- Hinge foot for a folding mast on a toy's remote control. There are two on each remote, so 400,000 a year.
- Datum: the seat on the remote's top bar at y 0, y up; the hinge axis runs along z at y 5.6.
- Seat: a round flat, 13.3 mm across, with a hole of 4.9 × 3.1 mm through 1.8 mm of plate. The hole sets the hinge's direction. The foot is glued down.
- Mast: a fork with a 3.2 mm slot and a heel reaching 4 mm from the axis. It stands 64 mm above the axis and folds through 90°. The foot must stop it at both ends.
- Hinge pin: 2 mm, tight in the fork.
- A 4 × 1 rubber ring in the slot, on one side, gives friction.
- Load: 2 N at the mast's tip, from any side.

The worst push comes along the hinge axis, because it bends the lug across its thin side. The slot leaves the lug 2.36 mm once the ring has its gap of about 0.8. At 6.6 mm wide it sees 2 × 68 / (6.6 × 2.36² / 6) = 22 MPa, which ABS bears.

The lug stands on a disc 13 mm across and 1.6 mm thick, which gives the glue its area. The disc's top lies 4 mm under the axis, so the mast's heel lands on it both upright and folded, and no separate stops are needed. A peg of 4.8 × 3 mm, 1.5 long, fits the hole and turns the hinge the right way without a jig.

A 4 mm boss centres the ring. The pin turns in a 2.15 mm hole. The part is injection moulded and parted through the middle of the disc, so the hole lies along the draw and needs no side core.

The part in CadQuery (millimetres):

```python
"""Antenna base. The seat on the remote's top bar is y = 0; the hinge's axis runs along z."""

import cadquery as cq

DRAFT = 1
PIN_D = 4
RING_GAP = 0.8
ANTENNA_BASE_D = 13
ANTENNA_BASE_T = 1.6
ANTENNA_HEEL = 4
ANTENNA_PEG = (2.4, 1.5, 1.5)
ANTENNA_SLOT = 3.2
ANTENNA_PIN_D = 2


def both_ways(x0, x1, y0, y1, half, draft=DRAFT):
    """A prism that narrows to both sides of z = 0."""
    side = (
        cq.Workplane("XY")
        .center((x0 + x1) / 2, (y0 + y1) / 2)
        .rect(x1 - x0, y1 - y0)
        .extrude(half, taper=draft)
    )
    return side.union(side.mirror("XY"))


r, pivot, face = ANTENNA_BASE_D / 2, ANTENNA_BASE_T + ANTENNA_HEEL, ANTENNA_SLOT / 2 - 0.02

rim = cq.Workplane("XZ", origin=(0, -1, 0)).circle(r).extrude(-(ANTENNA_BASE_T + 0.5))
step = cq.Workplane("XZ").circle(r - 0.7).extrude(-3)
base = rim.union(step).intersect(both_ways(-r - 1, r + 1, 0, ANTENNA_BASE_T, r + 1, 0.6))

# the peg sets the hinge's skew
base = base.union(both_ways(-ANTENNA_PEG[0], ANTENNA_PEG[0], -ANTENNA_PEG[2], 0.5, ANTENNA_PEG[1]))

# lug, with a boss that centres the friction ring
lug_top = pivot + 3.3
lug = (
    cq.Workplane("XY", origin=(0, (0.5 + lug_top) / 2, -face))
    .rect(6.6, lug_top - 0.5)
    .extrude(2 * face - RING_GAP)
    .edges("|Z and >Y")
    .fillet(3.2)
)
boss = cq.Workplane("XY", origin=(0, pivot, 0)).circle(PIN_D / 2).extrude(face - 0.3)
bore = cq.Workplane("XY", origin=(0, pivot, 0)).circle((ANTENNA_PIN_D + 0.15) / 2).extrude(5, both=True)

result = base.union(lug).union(boss).cut(bore)
```
